- Job: the first stretch of each rear-reaching leg under a powered standing aid. It links the front cross member to the part of the leg that steps outward.
- Datum: the cross member's rear face, the machine's middle plane and the floor.
- Cross member: a 60 mm square tube, 44 to 104 mm above the floor. This leg's centreline meets it 270 mm from the middle.
- Next stretch: a 30 × 60 mm tube, standing upright, which leaves 60° outward from a point on the centreline 368 mm behind the datum.
- A footplate reaches 252 mm from the middle; stay outside it. Its bearer joins the leg's inner side.
- Load: 700 N upward from a caster 758 mm behind the datum and 60 mm further out than this leg.
- Indoor use, wiped with disinfectant. 600 a year, for left and right.

The leg is a cantilever: 700 N × 758 mm gives 531 N m at the cross member. The 60 mm offset adds only 42 N m of twist.

I use 30 × 60 × 3 rectangular tube of S355, standing on its narrow side. With its rounded corners it sees about 78 MPa in bending. The height of 60 matches both neighbours, so top and bottom run flush for welding. The width of 30 leaves the inner face at 255 mm, 3 clear of the footplate.

It is sawn square in front and mitred at 30° behind. That is half of the 60° turn, so both tubes show the same cut face. The centreline is 368 mm long. The section is the same either way up, so one piece turned over serves the other side, with one saw setting for all 600. It is powder-coated with the welded base.

CAD program (build123d, mm):

```python
"""Leg front.

Origin in the middle of the square front end: on the cross member's rear face, 270 from the machine's middle plane and 74 above the floor.
z runs to the rear, x outward; the height of 60 lies along y.
"""

from math import radians, tan
from build123d import *

BASE_H = 60
CROSS_Y = (75, 135)
LEG_W = 30
LEG_WALL = 3
JOG_Y = 503
JOG_ANGLE = 60


def box_section(w, h, wall, corner=None):
    corner = corner or 2 * wall
    with BuildSketch() as section:
        RectangleRounded(w, h, corner)
        RectangleRounded(w - 2 * wall, h - 2 * wall, corner - wall, mode=Mode.SUBTRACT)
    return section.sketch


def saw_cut(at, mitre=0, bevel=0):
    return Plane((0, 0, at), z_dir=(-tan(radians(mitre)), -tan(radians(bevel)), 1))


section = box_section(LEG_W, BASE_H, LEG_WALL)
length = JOG_Y - CROSS_Y[1]
start = (0, 0)
end = (-JOG_ANGLE / 2, 0)

with BuildPart() as piece:
    extrude(Plane.XY.offset(-100) * section, length + 200, dir=(0, 0, 1))
    split(bisect_by=saw_cut(0, *start), keep=Keep.TOP)
    split(bisect_by=saw_cut(length, *end), keep=Keep.BOTTOM)

result = piece.part
```
